- Two jobs in a small governor: the drum that a spinning rubber rotor rubs against, and the top bearing of the rotor's shaft.
- Datum: the underside of a steel sheet, z = 0. The sheet is 0.8 mm thick, with a 1.9 mm hole on the shaft's axis. The part hangs below it and is fixed through that hole.
- Shaft: upright, its top pivot 0.6 mm across with a pointed end, at z −0.6 before it is pushed up. It needs 0.3 mm of upward float.
- Rotor: 9.8 mm across, z −4.8 to −2.3 in running. Its weights should touch after swinging out about 0.5 mm.
- An upright wall stands 8.9 mm from the axis.
- About 3,300 rpm; upward thrust 0.15 N; braking heat 0.01 W. Oiled pivot, indoors.
- 100,000 a year.

With only 0.15 N of thrust and 0.01 W of heat, plain acetal can serve as both bearing and brake face. Moulding them as one piece keeps the rubbing wall true to the shaft.

The cup is 12.4 mm across and 4.8 mm high, with a 0.7 mm wall at its mouth. The bore is 11.0 mm there and narrows by 2.5° of draft, which leaves the rotor's weights 0.5 to 0.6 mm to swing.

The top is 1.8 mm thick to hold a blind bearing hole of 0.7 mm. The hole ends at z −0.3, which gives the pivot its 0.3 mm of float and a floor to bear on. A funnel at its mouth guides the pivot in.

A 1.8 mm stub passes through the sheet and is heat staked into a head 2.4 mm across and 0.4 mm high, so no screw is needed. The gate is on the stub's end, where the staking covers its mark.

The part in CadQuery (millimetres):

```python
"""Brake cup, as staked. z = 0 is the underside of the steel sheet (BRACKET_T thick).

It is moulded without the head, its stub plain and 1.44 mm long, which holds the head's volume.
"""

from math import radians, tan
import cadquery as cq

CAST_FILLET = 0.4
PIVOT_RUN = 0.1
BRACKET_T = 0.8
BRACKET_H = 18.6
WORM_Z = (-1.6, 17.2)
WORM_FLOAT = 0.3
WORM_TOP_D = 0.6
CUP_D, CUP_H, CUP_WALL, CUP_TOP, CUP_DRAFT = 12.4, 4.8, 0.7, 1.8, 2.5
STUB_D, STUB_HEAD_D, STUB_HEAD_H = 1.8, 2.4, 0.4


def turned(*points):
    """A solid of revolution about z through (radius, z) points."""
    return cq.Workplane("XZ").polyline(points).close().revolve(360, (0, 0, 0), (0, 1, 0))


def frustum(d, start, end, draft):
    """A boss or a core pin along z, d across at its start and thinner toward its end."""
    return turned((0, start), (d / 2, start), (d / 2 - abs(end - start) * tan(radians(draft)), end), (0, end))


head = (
    cq.Workplane("XY", origin=(0, 0, BRACKET_T))
    .circle(STUB_HEAD_D / 2)
    .extrude(STUB_HEAD_H)
    .faces(">Z")
    .edges()
    .fillet(STUB_HEAD_H - 0.05)
)
stub = cq.Workplane("XY").circle(STUB_D / 2).extrude(BRACKET_T)
core = frustum(CUP_D - 2 * CUP_WALL, -CUP_H, -CUP_TOP, CUP_DRAFT).faces(">Z").edges().fillet(CAST_FILLET)

r, floor = (WORM_TOP_D + PIVOT_RUN) / 2, WORM_Z[1] + WORM_FLOAT - BRACKET_H + BRACKET_T
pivot = turned((0, -CUP_TOP), (r + 0.3, -CUP_TOP), (r, 0.3 - CUP_TOP), (r, floor), (0, floor))

cup = frustum(CUP_D, -CUP_H, 0, 1).cut(core).union(stub).union(head).cut(pivot)

result = cup
```
